- Purpose: carry drive from a 5 mm axle to a touring-car wheel, and pass the wheel nut's clamp load to the bearing.
- Datum: outer face of the outboard wheel bearing; distances run outward along the axle, in mm.
- Bearing: only the inner ring may be touched, 5 bore and 6.4 outside. The outer ring starts at 8.5 diameter.
- Drive pin: 2 diameter, 10 long, loose across the axle at 2.0. It must not work out.
- Wheel: hexagon pocket 12.2 across flats, from 1.0 to its floor at 5.0, which the nut pulls inward.
- Torque: 0.57 N m with the motor stalled.
- 320 a year.

The pocket calls for a standard 12 mm hexagon, so the part starts as aluminium hexagon bar. It is turned, drilled 5.1 and parted off at 5 mm; the flats need no cutting.

A nose 6.6 mm across and 0.5 high bears on the bearing's inner ring and keeps the hexagon off the outer one.

The pin lies in a milled slot 2.1 wide and 3.2 deep. The pin's far side is at 3.0, so 0.2 mm stays free above it. The nut's load then goes through the nose and not into the pin. The slot is 11.3 mm long and stops inside the hexagon, so its closed ends trap the loose pin.

At stall each end of the pin pushes with 0.57/(2 x 0.00375) = 76 N on about 2.5 x 2 mm: 15 MPa, light for this alloy.

The model, in build123d:

```python
"""Wheel hex."""

from build123d import *

WHEEL_HEX = 12  # touring-car wheel hexagon
HEX_L = 5
HEX_BORE = 5.1
HEX_NOSE = (6.6, 0.5)
HEX_SLOT = (9.2, 2.1, 3.2)
ON_BASE = (Align.CENTER, Align.CENTER, Align.MIN)
CUT = Mode.SUBTRACT
X, Y, Z = Vector(1, 0, 0), Vector(0, 1, 0), Vector(0, 0, 1)


def outline(corners):
    """A face through corners (u, v) or (u, v, radius)."""
    with BuildSketch(mode=Mode.PRIVATE) as sketch:
        area = sum(a[0] * b[1] - b[0] * a[1] for a, b in zip(corners, [*corners[1:], corners[0]]))
        Polygon(*[c[:2] for c in (corners if area > 0 else corners[::-1])], align=None)
        for u, v, radius in (c for c in corners if len(c) > 2 and c[2]):
            fillet(sketch.vertices().sort_by_distance((u, v, 0))[0], radius)
    return sketch.sketch


def prism(profile, axis, start, end, mode=Mode.ADD):
    """Extrudes a profile along "x" (drawn in y, z), "y" (in x, z) or "z" (in x, y)."""
    plane, way = {"x": (Plane.YZ.offset(start), X), "y": (Plane.XZ.offset(-start), Y), "z": (Plane.XY.offset(start), Z)}[axis]
    face = outline(profile) if isinstance(profile, list) else profile
    return extrude(plane * face, end - start, dir=way, mode=mode)


def rod(d, start, end, mode=Mode.ADD):
    """A cylinder between two points."""
    start, end = Vector(start), Vector(end)
    with Locations(Plane(start, z_dir=end - start)):
        Cylinder(d / 2, (end - start).length, align=ON_BASE, mode=mode)


def slot(centres, width, turn=0):
    """A face with round ends, their centres so far apart."""
    with BuildSketch(mode=Mode.PRIVATE) as sketch:
        SlotCenterToCenter(centres, width, rotation=turn)
    return sketch.sketch


with BuildPart() as hub:
    with BuildSketch(Plane.XY.offset(HEX_NOSE[1])):
        RegularPolygon(WHEEL_HEX / 2, 6, major_radius=False)
    extrude(amount=HEX_L - HEX_NOSE[1])
    rod(HEX_NOSE[0], (0, 0, 0), (0, 0, HEX_NOSE[1]))
    rod(HEX_BORE, (0, 0, 0), (0, 0, HEX_L), CUT)
    prism(slot(*HEX_SLOT[:2]), "z", 0, HEX_SLOT[2], CUT)

result = hub.part
```
